- Lifts a drone's satellite antenna off the lid. Datum: antenna axis, lid's top face; y to the nose.
- Antenna: 60 across, 42 g, with a nose 20 wide that reaches y -35. Four M2.5 threads underneath at 20 × 20; two thin leads leave at y -22 and pass straight down through the lid.
- Its underside must be above a stop button 17 high, and no more than 40 above the lid.
- The button's head comes within 36 of the axis, toward the nose.
- Lid: 1.5 sheet with four holes for 2.9 × 9.5 thread-forming screws from below, at 34 × 34. The screw at x 17, y 17 also holds a webbing stay, 0.8 thick, under the lid; it catches the lid, which weighs under 0.2 kg with all it carries, as it swings open.
- Load: 1.2 N in a hard landing.
- Rain and sun; 40 a year.

This is a light hood with screws reached from beneath, so it is printed hollow in PA12 powder, open at the bottom.

It is 25 mm high, which puts the antenna's underside 8 mm above the button. The drum follows the antenna's outline, nose included, so the leads stay covered. It widens from 60 mm at the top to 63 mm at the foot, still clear of the button's head.

The load is trifling, so the wall is 2 mm at the top and the roof 2.5 mm. An M2.5 × 6 screw through that roof engages 3.5 mm of the antenna. These screws go in first, through the open bottom.

Four bosses, joined to the wall, carry the lid screws. Their 2.4 mm pilot holes are 11 mm deep, and a 9.5 mm screw through the lid reaches 8 mm into them, or 7.2 mm where it also holds the stay. The stay pulls that screw mostly along its axis, out of the boss. A lid of 0.2 kg whose edge swings at 1 m/s brings at most 0.1 J; if the webbing gives 2 mm, the pull peaks at about 2 × 0.1 / 0.002 = 100 N. Less its 2.3 mm point, the screw has 4.9 mm of full thread in the PA12, which at a cautious 10 MPa in shear holds π × 2.9 × 4.9 × 10 = 450 N. An 8 mm hole in the roof lets the leads down.

CAD program (CadQuery, mm):

```python
"""Riser."""

import math
import cadquery as cq

M25_CLEAR = 2.9
PILOT = 2.4  # for 2.9 thread-forming screws
RISER_FOOT_D = 63
RISER_TOP_D = 60
RISER_H = 25
RISER_WALL = 2
RISER_ROOF = 2.5
RISER_PITCH = 34
NOSE_W, NOSE_REACH = 20, 35
ANTENNA_PITCH = 20
ANTENNA_LEAD_Y = -22
LID_LEAD_HOLE = 8


def drum(d, h, inset=0):
    """A circle with a round nose for the antenna's lead."""
    reach = NOSE_REACH - inset
    nose = (
        cq.Workplane("XY")
        .box(NOSE_W - 2 * inset, reach, h, centered=(True, True, False))
        .edges("|Z")
        .fillet(6 - inset)
        .translate((0, -reach / 2, 0))
    )
    return cq.Workplane("XY").circle(d / 2 - inset).extrude(h).union(nose)


riser = (
    cq.Workplane("XZ")
    .polyline([(0, 0), (RISER_FOOT_D / 2, 0), (RISER_TOP_D / 2, RISER_H), (0, RISER_H)])
    .close()
    .revolve(360, (0, 0), (0, 1))
    .union(drum(RISER_TOP_D - 2, RISER_H))
    .cut(drum(RISER_TOP_D, RISER_H - RISER_ROOF, RISER_WALL))
)

# screw bosses
boss_r = RISER_PITCH / math.sqrt(2)
bosses = (
    cq.Workplane("XY")
    .polarArray(boss_r, 45, 360, 4)
    .circle(3.5)
    .extrude(RISER_H - RISER_ROOF)
)
webs = (
    cq.Workplane("XY")
    .polarArray(boss_r + 5.4 / 2, 45, 360, 4)
    .rect(5.4, 7)
    .extrude(RISER_H - RISER_ROOF)
)
riser = riser.union(bosses.union(webs))

pilots = cq.Workplane("XY").rarray(RISER_PITCH, RISER_PITCH, 2, 2).circle(PILOT / 2).extrude(11)
antenna_holes = (
    cq.Workplane("XY")
    .rarray(ANTENNA_PITCH, ANTENNA_PITCH, 2, 2)
    .circle(M25_CLEAR / 2)
    .extrude(RISER_H + 1)
)
lead_hole = (
    cq.Workplane("XY")
    .center(0, ANTENNA_LEAD_Y)
    .circle(LID_LEAD_HOLE / 2)
    .extrude(RISER_H + 1)
)

result = riser.cut(pilots).cut(antenna_holes).cut(lead_hole)
```
